- Two of these per truck, 400 a year, hold the lower rear edge of a large plastic cover to a steel deck.
- Datum: the screw's centre on the cover's inner face, 24 mm above the deck.
- The cover is 3 mm thick and leans inward by 1 in 20 as it rises. Its M6 × 12 screw, on a 1.6 mm washer, enters square to that face from outside.
- The deck runs on 7 mm behind the datum. It can be welded to. The cover's lower edge ends 0.2 mm above it.
- The corner of a steel slab stands 26 mm further in and 32 mm to one side.
- Load: 200 N outward, when someone tugs the cover.
- The cover comes off for service, and there is no reaching behind it to hold a nut.

With no hand behind the cover, the thread has to be in the support itself. A small block of 15 mm S235 plate, welded upright on the deck, does it. The laser cuts its profile, so the leaning face costs no extra operation: the rear edge is simply drawn at 1 in 20 and the cover lies flat on it.

The M6 hole is tapped through that edge, square to the lean. In 15 mm plate it leaves 4.5 mm of steel on each side. The screw has 12 − 3 − 1.6 = 7.4 mm left for the thread, more than its own diameter.

The block is about 21 mm deep and 40 high, with 16 mm of steel above the screw's centre. Strength doesn't set this: 200 N at 24 mm is 4.8 N m, about 4 MPa at the foot. The size comes from the thread and from having a foot long enough to weld. The weld runs along the foot's two sides and stops 3 mm short of the leaning edge: the cover comes down almost to the deck there, and a bead behind the foot would hold it off.

CAD program (build123d, mm):

```python
"""Cover lug, drawn lying on its side: x points outward and y up. Origin: on the leaning edge at the screw's height, in the plate's lower face, 7.5 beside the screw's centre."""

from build123d import *

LEG_TOP = 262
COVER_REAR = 1642
COVER_WALL = 3
COVER_BACK = ((COVER_REAR, 0, LEG_TOP), (1, 0, 0.05))
STAY_T = 15
COVER_LUG = (20, 40)
COVER_SCREW_Z = 286


class Outline(BaseSketchObject):
    """A polygon; a corner's third number rounds it."""

    def __init__(self, *corners, mode=Mode.ADD):
        if sum(a[0] * b[1] - a[1] * b[0] for a, b in zip(corners, corners[1:] + corners[:1])) < 0:
            corners = corners[::-1]
        face = Face(Wire.make_polygon([c[:2] for c in corners]))
        for x, y, radius in (c for c in corners if len(c) == 3):
            face = face.fillet_2d(radius, [face.vertices().sort_by_distance((x, y, 0))[0]])
        super().__init__(face, mode=mode)


class Round(BasePartObject):
    """A cylinder along an axis, from one distance to another."""

    def __init__(self, d, start, end, axis=(0, 0, 1), mode=Mode.ADD):
        super().__init__(Solid.make_cylinder(d / 2, end - start, Plane(Vector(axis) * start, z_dir=axis)), mode=mode)


CUT = Mode.SUBTRACT


def drilled(places, d, depth, into=(0, 0, -1)):
    with Locations(*places):
        Round(d, 0, depth, into, mode=CUT)


def aim(point, way, x_dir=None):
    """A place whose z points this way."""
    return Location(Plane(point, x_dir, way) if x_dir else Plane(point, z_dir=way))


def cover_back(y, out=0):
    """A place low on the cover's leaning back, over one of its lugs."""
    (x, _, z), way = COVER_BACK
    return aim((x - way[2] * (COVER_SCREW_Z - z), y, COVER_SCREW_Z), way) * Pos(0, 0, out)


(length, height), lean, low = COVER_LUG, COVER_BACK[1][2], LEG_TOP - cover_back(0, -COVER_WALL).position.Z
with BuildPart() as piece:
    with BuildSketch():
        Outline((-length, low), (-lean * low, low), (-lean * (low + height), low + height, 2), (-length, low + height, 8))
    extrude(amount=STAY_T)
    drilled([(0, 0, STAY_T / 2)], 6, length + 1, (-1, -lean, 0))

result = piece.part
```
